A small video board in a toy quadcopter loses about 0.6 W under a closed cover, with room air at up to 40 °C. We want that heat led down into the steel card socket below it. Design the piece that bridges the two.

Take the centre of the socket's roof as datum. The roof is flat, 11.4 mm long in x and 12.0 mm wide in y. The video board's underside lies 0.6 mm above it and covers it from x = -5.7 to +4.8 mm. Ribs in the cover hold the board down but are thin, so the piece must not push hard. It has to stay in place on the socket while the board is plugged on from above, and through falls from 1 m. The bridge itself should cost no more than 5 K. We build 200,000 aircraft a year.

Air in a 0.6 mm gap conducts badly, and a hard spacer would either leave a gap or lift the board. I use a soft, self-adhesive silicone gap filler of 1.5 W/m K, die cut from sheet.

It is 0.8 mm thick, so the 0.6 mm gap squeezes it by 25 %. That keeps both faces in contact, and a filler this soft asks little of the ribs. The pad is 12 mm wide, the full width of the socket, so it also rests over the side walls, which lead the heat down. At 8 mm long and centred, it stays wholly under the video board.

Squeezed, it passes heat at 0.0006 / (1.5 x 0.000096) = 4.2 K/W. If all 0.6 W goes this way, the drop is 2.5 K, half of what is allowed, before the contact faces add theirs. Corners of 0.6 mm radius are less likely to lift than sharp ones. Its own tack holds it while the board is plugged on.

CAD program (CadQuery, mm):

```python
"""Recorder pad."""

import cadquery as cq

CARD_SOCKET_W = 12.0
FOAM_CORNER = 0.6
RECORDER_PAD = (8.0, CARD_SOCKET_W, 0.8)  # thermal pad across the card socket's walls, squeezed by 25 %: it leads the video board's heat down into the socket


def foam_pad(length, width, thickness):
    return (
        cq.Workplane("XY")
        .rect(length, width)
        .extrude(thickness)
        .edges("|Z")
        .fillet(FOAM_CORNER)
    )


result = foam_pad(*RECORDER_PAD)
```
